A lifting boom swings on a pin at the top of a column. Your part holds that pin's bushes in the column.

From the pin's axis and the column's centre plane:
- Column: square steel tube, 70 mm outside, 5 mm wall, so its side faces lie at ±35 mm. It will be drilled through to suit you.
- Boom cheeks: inner faces at ±40 mm. They swing past your ends and must be guided sideways with little play.
- Pin: 25 mm. It runs in two wrapped bushes, 25 mm bore, 28 mm outside, 25 mm long, pressed into your part.

The boom pulls up with 31 kN at worst and swings through 79° at 5°/s, outdoors. We build 150 machines a year, with one boss in each.

Two tube walls of 5 mm are too thin to seat a bush, so a thick sleeve passes through both and is welded to them. It is turned from S355, which welds readily to the column.

Length is 79 mm. That leaves 0.5 mm to each cheek, and the boss ends, standing 4.5 mm proud of the column, guide the boom instead of the painted tube.

The bore is 28 mm right through, with a bush pressed in at each end. Their pressure is 31,000 / (2 × 25 × 25) = 25 MPa, modest for a lined bush. Welding would pull a finished seat out of round, so it is bored afterwards.

An outside of 45 mm leaves an 8.5 mm wall round the bushes. Even without the welds, the column walls would see only 31,000 / (2 × 5 × 45) = 69 MPa. Chamfers of 0.5 mm lead the bushes in.

The part in build123d (millimetres):

```python
"""Pivot boss. The pin's axis is z; one end lies at z = 0, so the column's centre plane is at z = 39.5."""

from build123d import *

OUTER_W = 80
BIG_PIN = 25
BUSH_WALLS = 3
BOSS_D = 45


def half_section(*corners):
    """What a turned piece is revolved from: corners (radius, z), or (radius, z, chamfer)."""
    points, out = [Vector(c[0], 0, c[1]) for c in corners], []
    for k, (corner, p) in enumerate(zip(corners, points)):
        out += [p + (q - p).normalized() * corner[2] for q in (points[k - 1], points[(k + 1) % len(points)])] if len(corner) > 2 else [p]
    return Face(Wire.make_polygon(out))


def ring_section(outside, bore, length, edge=0.5):
    return half_section((bore / 2, 0, edge), (outside / 2, 0, edge), (outside / 2, length, edge), (bore / 2, length, edge))


outside = BOSS_D
seat = BIG_PIN + BUSH_WALLS
length = OUTER_W - 1

with BuildPart() as tube:
    revolve(ring_section(outside, seat, length), Axis.Z)

result = tube.part
```
